- Joins a 36 mm gear motor to the plastic carrier that holds it in a sealed housing.
- Datum: the gearhead's axis and front face.
- Gearhead: pilot 22 mm in diameter and 2.5 mm high; four M3 threads on a 28 mm circle, at 45°, 135°, 225° and 315°.
- Carrier: three holes for 2.9 mm screws, 21.5 mm from the axis at 0°, 120° and 240°. These screws come from the motor's side, with 5.5 mm heads.
- Motor and plate go in through a round port, 50.3 mm at its narrowest.
- Holds 378 g of gear motor and a torque of 1.8 N·m at most.
- Dry air inside the housing.
- Quantity: 100,000 a year.

The gearhead's screws enter from the carrier's side and the carrier's from the motor's side, so a thin disc between them takes both. Stamping suits a flat part at 100,000 a year: one station pierces the holes and the next blanks the outline.

The disc is 1.2 mm galvanised steel. Its cut edges are bare, which dry air allows. At 1.8 N·m each carrier screw takes 1.8 / (3 × 0.0215) = 28 N, or about 8 MPa on the edge of its hole.

The outside is 49.4 mm, which passes the port with 0.45 mm all round. The centre hole is 22.1 mm for the pilot, and all seven screw holes are 3.2 mm. The narrowest webs are 1.35 mm beside the pilot hole and 1.6 mm at the rim, both wider than the sheet is thick, so they pierce cleanly.

CAD program (OpenSCAD, mm):

```openscad
// Motor plate.

$fn = 96;

small_hole = 3.2;
motor_plate = 1.2;
motor_pcd = 28;
motor_plate_r = 21.5;

plate_screws = [0, 120, 240];
motor_screws = [45, 135, 225, 315];
// the plate's outside, and the gearhead's pilot
motor_plate_d = 49.4;
motor_pilot_d = 22;

module screw_holes(r, angles) {
    for (a = angles)
        rotate(a) translate([r, 0]) circle(d = small_hole);
}

linear_extrude(motor_plate)
    difference() {
        circle(d = motor_plate_d);
        circle(r = motor_pilot_d / 2 + 0.05);
        screw_holes(motor_pcd / 2, motor_screws);
        screw_holes(motor_plate_r, plate_screws);
    }
```
